The main housing of a small position servo carries motor, sensor and gears between two covers. x, y run from the middle of its 40 x 20 mm footprint, z from the servo's base (mm).

- Covers meet it at z 5.7 and 26.5, with M2 screws at (±17.5, ±7.5).
- Motor at x −10.2: 17 across, z 4.4 to 22.4, then a 13 cap to 24.4 and a 6 pilot to 25.4; held by two M1.4 screws from above, at y ±5.
- Above it, a fixed 1.5 gear pin from z 30.2. A hollow gear, 7.2 inside, turns round the pin's support and rests on it at z 32.3.
- A 15.6 wheel at x −1.1, z 27.2 to 28.2, meshes with the motor's pinion under that pin.
- Bush, 3.5 across, at x −1.1, z 23.2 to 27.1.
- Output bearing, bore 6, at x 10.1, z 28.4 to 30.9; lifts off by hand; 710 N sideways at stall.
- Sensor flange at x 10.1, z 21.5; its 3.7 coupling passes up through the bearing. Two M1.6 screws from below hold it, 6 either side of its axis in x.
- Control board, top face at z 3.1, pressed up against the housing. Its lead leaves through a rubber grommet, 3 high, squeezed into a notch 5.4 wide and 2.6 high in the end wall at x 20, z 5.7, half in the housing and half in the bottom cover.
- Motor heat 5 W.
- 3,000 a year.

The housing must hold three gear axes true and shed 5 W, so I mill it from 6061-T6 bar and anodise it. One set-up cuts the outside, the motor's barrel and the sensor's room. The other cuts the deck with all the gear seats, so their centres come from one holding.

The 1.5 mm pin needs support right above the motor's pinion. A 7 mm tower gives it, with a window 1.5 mm high that the wheel enters with 0.2 mm to spare at its edge.

The bearing slips over a hollow boss, 5.99 mm outside and 4.1 mm inside, which lets the coupling through. At its 6.5 mm root, 710 N acting 2.65 mm up gives about 83 MPa, well below yield.

Seven grooves make the cooling fins. Three are cut deep, round the barrel. The four shallow ones are 0.7 mm deep and leave 0.58 mm at the thinnest, behind the motor. The corner holes are tapped 5 mm deep from both ends.

CAD program (FreeCAD, mm):

```python
"""Middle case."""

import FreeCAD as App
import Part
from FreeCAD import Vector
from math import acos, atan, cos, hypot, radians, sin, sqrt, tan

PRESS = 0.02
PIN_PRESS = 0.02  # the end pin in its finish-milled seat; the top cover shuts it in
BEARING_SLIP = 0.01
PILOT_GAP = 0.05  # a side, between a cover and the step that locates it
LEAD_IN = 0.3
EDGE = 0.1
OUTPUT_X = 10.1
FINE_CENTRES = 9.1
FINAL_CENTRES = 11.2
CENTRE_X = OUTPUT_X - FINAL_CENTRES
END_X = CENTRE_X - FINE_CENTRES  # the end pin, and the motor under it
CASE_L, CASE_W, CASE_R = 40, 20, 2
HOLE_X, HOLE_Y = 17.5, 7.5
CORNERS = [(sx * HOLE_X, sy * HOLE_Y) for sx, sy in ((1, 1), (-1, 1), (-1, -1), (1, -1))]
CASE_THREAD = 2
CASE_CORE = 1.6
CASE_THREAD_L = 5
SEAM_Z, RIM_Z, DECK_Z = 5.7, 26.5, 27
DECK_INSET, DECK_NOTCH_R, DECK_TIP_R, DECK_BEVEL = 1, 2.1, 1, 0.2
GROOVE_Z, GROOVE_W, GROOVE_PITCH, GROOVE_DEPTH = 7.6, 1.5, 2.7, 0.7
SHALLOW_GROOVES, DEEP_GROOVES = (0, 4, 5, 6), (1, 2, 3)
BARREL_R, WAIST_R = 9.5, 7  # floor of the deep grooves
CORE_X0, CORE_X1, CORE_Y, CORE_R, CORE_BEVEL = 2, 19, 8.8, 2, 4.4
SCRIBE_Z, SCRIBE_DEPTH, SCRIBE_ANGLE = (20.4, 20.8), 0.1, 60
LIP_H = 0.7
LEDGE_X, LEDGE_L, LEDGE_Y = 4.5, 16, 8.2  # two rails that the board is pressed against
FOOT_X, FOOT_Y = -18, 2.3  # inner faces of two feet for its motor end
BAY_D, BAY_Z = 15.6, 21.5  # the sensor's room
POST_Z = 32.3  # top of the tower
TOWER_D, WINDOW_X, WINDOW_H, PINION_ROOM_D = 7, -9.1, 1.5, 4.4
SHOULDER_D, BOSS_BORE = 6.5, 4.1
NOTCH_W, NOTCH_H, NOTCH_ROOM_W, NOTCH_ROOM_R = 5.4, 2.6, 9.4, 1  # for the grommet, half in each case part
WALL, BOSS_R, TRAY_TIP_R = 0.8, 2.3, 1.6
PIN_TOP_Z = 37
END_PIN_D = 1.5
CENTRE_PIN_L, END_PIN_L = 13.8, 6.8  # DIN 5402 needle rollers
CENTRE_PIN_Z, END_PIN_Z = PIN_TOP_Z - CENTRE_PIN_L, PIN_TOP_Z - END_PIN_L
BUSH_D = 3.5
OUTPUT_Z = 28.4
BEARING_BORE = 6
BEARING_W = 2.5
BEARING_SEAT_D, BOSS_Z = BEARING_BORE - BEARING_SLIP, OUTPUT_Z + BEARING_W
MOTOR_L = 20
MOTOR_Z = 4.4
MOTOR_TOP_Z = MOTOR_Z + MOTOR_L
MOTOR_CAP_H = 2
BARREL_BORE, BARREL_Z, CAP_ROOM_D = 17.04, MOTOR_TOP_Z - MOTOR_CAP_H + 0.1, 13.2
PILOT_ROOM_D = 6.1
PILOT_ROOM_H = 1.2
MOTOR_SCREW_Y = 5
MOTOR_CLEAR = 1.5
MOTOR_SINK_D = 2.1
MOTOR_SINK_Z = 26.2
POT_SCREW_X = 6
POT_THREAD = 1.6
BOARD_Z = 2.3
BOARD_T = 0.8
BOARD_TOP_Z = BOARD_Z + BOARD_T


def polar(r, angle):
    return r * cos(angle), r * sin(angle)


def between(a, b, distance):
    """The point that lies so far from a toward b."""
    share = distance / hypot(b[0] - a[0], b[1] - a[1])
    return a[0] + (b[0] - a[0]) * share, a[1] + (b[1] - a[1]) * share


def line(start, end):
    return Part.makeLine(Vector(start[0], start[1], 0), Vector(end[0], end[1], 0))


def arc(centre, start, end):
    """The shorter arc round a centre."""
    c, a, b = [Vector(p[0], p[1], 0) for p in (centre, start, end)]
    way = (a - c) + (b - c)
    way.normalize()
    return Part.Arc(a, c + way * (a - c).Length, b).toShape()


def mirrored(edges, normal):
    return Part.makeCompound(edges).mirror(Vector(0, 0, 0), normal).Edges


def face(edges):
    return Part.Face(Part.Wire(Part.sortEdges(edges)[0]))


def four_cornered(corner, end, side):
    """A face with the same corner four times; the first one runs from end to side."""
    edges = list(corner)
    edges += mirrored(edges, Vector(1, 0, 0))
    edges += mirrored(edges, Vector(0, 1, 0))
    for s in (1, -1):
        edges.append(line((s * end[0], -end[1]), (s * end[0], end[1])))
        edges.append(line((-side[0], s * side[1]), (side[0], s * side[1])))
    return face(edges)


def rounded_rectangle(length, width, r):
    x, y = length / 2, width / 2
    end, side = (x, y - r), (x - r, y)
    return four_cornered([arc((x - r, y - r), end, side)], end, side)


def case_outline(inset=0.0):
    return rounded_rectangle(CASE_L - 2 * inset, CASE_W - 2 * inset, CASE_R - inset)


def scalloped(inset, notch_r, tip_r):
    """The case's rectangle, set in, and drawn round the four corner screws."""
    x, y, hole = CASE_L / 2 - inset, CASE_W / 2 - inset, (HOLE_X, HOLE_Y)
    back = sqrt((notch_r + tip_r) ** 2 - (x - tip_r - HOLE_X) ** 2)
    end_tip, side_tip = (x - tip_r, HOLE_Y - back), (HOLE_X - back, y - tip_r)
    end, side = (x, end_tip[1]), (side_tip[0], y)
    notch = between(hole, end_tip, notch_r), between(hole, side_tip, notch_r)
    corner = [arc(end_tip, end, notch[0]), arc(hole, notch[0], notch[1]), arc(side_tip, notch[1], side)]
    return four_cornered(corner, end, side)


def deck_outline(gap=0.0):
    return scalloped(DECK_INSET - gap, DECK_NOTCH_R - gap, DECK_TIP_R + gap)


def tray_outline(gap=0.0):
    return scalloped(WALL + gap, BOSS_R + gap, TRAY_TIP_R - gap)


def core_outline():
    """What the deep grooves leave: the motor's barrel, a waist, and the sensor's room with bevelled corners."""
    motor, shoulder = (END_X, 0), (CORE_X0, CORE_Y - CORE_R)
    span, near, far = hypot(shoulder[0] - END_X, shoulder[1]), BARREL_R + WAIST_R, CORE_R + WAIST_R
    reach = polar(near, atan(shoulder[1] / (shoulder[0] - END_X)) + acos((near**2 + span**2 - far**2) / (2 * near * span)))
    waist = (END_X + reach[0], reach[1])
    barrel, hollow = between(motor, waist, BARREL_R), between(shoulder, waist, CORE_R)
    # the bevel's two corners, rounded
    a, b = (CORE_X1 - CORE_BEVEL, CORE_Y), (CORE_X1, CORE_Y - CORE_BEVEL)
    t = CORE_R * tan(radians(22.5))
    a0, a1 = (a[0] - t, a[1]), between(a, b, t)
    b0, b1 = between(b, a, t), (b[0], b[1] - t)
    edges = [
        arc(waist, barrel, hollow),
        arc(shoulder, hollow, (CORE_X0, CORE_Y)),
        line((CORE_X0, CORE_Y), a0),
        arc((a0[0], CORE_Y - CORE_R), a0, a1),
        line(a1, b0),
        arc((CORE_X1 - CORE_R, b1[1]), b0, b1),
    ]
    edges += mirrored(edges, Vector(0, 1, 0))
    edges.append(line((b1[0], -b1[1]), b1))
    edges.append(Part.Arc(Vector(barrel[0], -barrel[1], 0), Vector(END_X - BARREL_R, 0, 0), Vector(barrel[0], barrel[1], 0)).toShape())
    return face(edges)


def slab(outline, z0, z1):
    return outline.translated(Vector(0, 0, z0)).extrude(Vector(0, 0, z1 - z0))


def turned(x, *profile):
    """A round piece, upright at x, from the (diameter, height) corners of its half section."""
    points = [Vector(d / 2, 0, z) for d, z in profile]
    section = Part.Face(Part.makePolygon(points + points[:1]))
    return section.revolve(Vector(0, 0, 0), Vector(0, 0, 1), 360).translated(Vector(x, 0, 0))


def bore(x, d, mouth_z, floor_z, lead_in):
    """A flat-bottomed bore with a lead-in at its mouth."""
    way = 1 if floor_z > mouth_z else -1
    return turned(x, (0, mouth_z), (d + 2 * lead_in, mouth_z), (d, mouth_z + way * lead_in), (d, floor_z), (0, floor_z))


def drill(d, x, y, z0, z1):
    return Part.makeCylinder(d / 2, z1 - z0, Vector(x, y, z0))


case = slab(case_outline(), SEAM_Z, RIM_Z)
# cooling fins
for grooves, floor in ((SHALLOW_GROOVES, case_outline(GROOVE_DEPTH)), (DEEP_GROOVES, core_outline())):
    for k in grooves:
        z = GROOVE_Z + k * GROOVE_PITCH
        groove = Part.makeBox(CASE_L + 2, CASE_W + 2, GROOVE_W, Vector(-CASE_L / 2 - 1, -CASE_W / 2 - 1, z))
        case = case.cut(groove.cut(slab(floor, z, z + GROOVE_W)))
# two fine lines round the fin above the fifth groove from below
scribe_h = SCRIBE_DEPTH * tan(radians(SCRIBE_ANGLE))
for z in SCRIBE_Z:
    low = case_outline().OuterWire.translated(Vector(0, 0, z - scribe_h))
    high = case_outline(SCRIBE_DEPTH).OuterWire.translated(Vector(0, 0, z))
    case = case.cut(slab(case_outline(), z - scribe_h, z))
    case = case.fuse(Part.makeLoft([low, high], True, True))
# the deck locates the top cover
deck = slab(deck_outline(), RIM_Z, DECK_Z)
deck = deck.makeChamfer(DECK_BEVEL, [e for e in deck.Edges if e.CenterOfMass.z > DECK_Z - 0.01])
# the lip locates the bottom cover; two rails and two feet back the board
lip_z = SEAM_Z - LIP_H
back_h = lip_z - BOARD_TOP_Z
room = Part.makeBox(CASE_L, CASE_W, back_h, Vector(-CASE_L / 2, -CASE_W / 2, BOARD_TOP_Z))
rail_w, foot_w = CASE_W / 2 - LEDGE_Y, CASE_W / 2 - FOOT_Y
for rail_y, foot_y in ((LEDGE_Y, FOOT_Y), (-CASE_W / 2, -CASE_W / 2)):
    room = room.cut(Part.makeBox(LEDGE_L, rail_w, back_h, Vector(LEDGE_X - LEDGE_L / 2, rail_y, BOARD_TOP_Z)))
    room = room.cut(Part.makeBox(CASE_L / 2 + FOOT_X, foot_w, back_h, Vector(-CASE_L / 2, foot_y, BOARD_TOP_Z)))
lip = slab(tray_outline(PILOT_GAP), BOARD_TOP_Z, SEAM_Z).cut(room)
case = case.multiFuse([deck, lip]).removeSplitter()
# tower for the end pin, with a window where the low wheel meets the motor pinion
tower = turned(END_X, (0, DECK_Z), (TOWER_D, DECK_Z), (TOWER_D, POST_Z - LEAD_IN), (TOWER_D - 2 * LEAD_IN, POST_Z), (0, POST_Z))
tower = tower.cut(Part.makeBox(TOWER_D, 2 * TOWER_D, WINDOW_H, Vector(WINDOW_X, -TOWER_D, DECK_Z)))
case = case.fuse(tower).removeSplitter()
case = case.cut(bore(END_X, END_PIN_D - PIN_PRESS, POST_Z, END_PIN_Z, 2 * EDGE))
# seat of the centre pin's bush
case = case.cut(bore(CENTRE_X, BUSH_D - PRESS, DECK_Z, CENTRE_PIN_Z, 2 * EDGE))
# hollow boss for the lower bearing
seat = BEARING_SEAT_D
boss = turned(OUTPUT_X, (0, DECK_Z), (SHOULDER_D, DECK_Z), (SHOULDER_D, OUTPUT_Z), (seat, OUTPUT_Z), (seat, BOSS_Z - LEAD_IN), (seat - 2 * LEAD_IN, BOSS_Z), (0, BOSS_Z))
case = case.fuse(boss).removeSplitter()
case = case.cut(drill(BOSS_BORE, OUTPUT_X, 0, 0, BOSS_Z))
# the motor's barrel
case = case.cut(bore(END_X, BARREL_BORE, BOARD_TOP_Z, BARREL_Z, EDGE))
lead_in = Part.makeCone(BARREL_BORE / 2 + EDGE, BARREL_BORE / 2, EDGE, Vector(END_X, 0, lip_z), Vector(0, 0, 1), 180)
case = case.cut(lead_in.rotated(Vector(END_X, 0, 0), Vector(0, 0, 1), -90))
case = case.cut(drill(CAP_ROOM_D, END_X, 0, MOTOR_TOP_Z - MOTOR_CAP_H, MOTOR_TOP_Z))
case = case.cut(drill(PILOT_ROOM_D, END_X, 0, MOTOR_TOP_Z, MOTOR_TOP_Z + PILOT_ROOM_H))
case = case.cut(drill(PINION_ROOM_D, END_X, 0, MOTOR_TOP_Z, DECK_Z + WINDOW_H))
for side in (1, -1):
    case = case.cut(drill(MOTOR_CLEAR, END_X, side * MOTOR_SCREW_Y, MOTOR_TOP_Z, DECK_Z))
    case = case.cut(drill(MOTOR_SINK_D, END_X, side * MOTOR_SCREW_Y, MOTOR_SINK_Z, DECK_Z))
# the sensor's room and its two tapped holes
case = case.cut(drill(BAY_D, OUTPUT_X, 0, lip_z, BAY_Z))
for side in (1, -1):
    case = case.cut(drill(POT_THREAD, OUTPUT_X + side * POT_SCREW_X, 0, BAY_Z, DECK_Z))
# upper half of the grommet's notch
notch_x, notch_top_z = CASE_L / 2 - WALL, SEAM_Z + NOTCH_H / 2
case = case.cut(Part.makeBox(4 * WALL, NOTCH_W, notch_top_z - lip_z, Vector(notch_x - 2 * WALL, -NOTCH_W / 2, lip_z)))
notch_room = rounded_rectangle(4, NOTCH_ROOM_W, NOTCH_ROOM_R).translated(Vector(notch_x - 2, 0, 0))
case = case.cut(slab(notch_room, lip_z, notch_top_z))
# corner holes, drilled through and tapped from both ends
for x, y in CORNERS:
    case = case.cut(drill(CASE_CORE, x, y, SEAM_Z, RIM_Z))
    case = case.cut(drill(CASE_THREAD, x, y, RIM_Z - CASE_THREAD_L, RIM_Z))
    case = case.cut(drill(CASE_THREAD, x, y, SEAM_Z, SEAM_Z + CASE_THREAD_L))

result = case.removeSplitter()
Part.show(result)
```
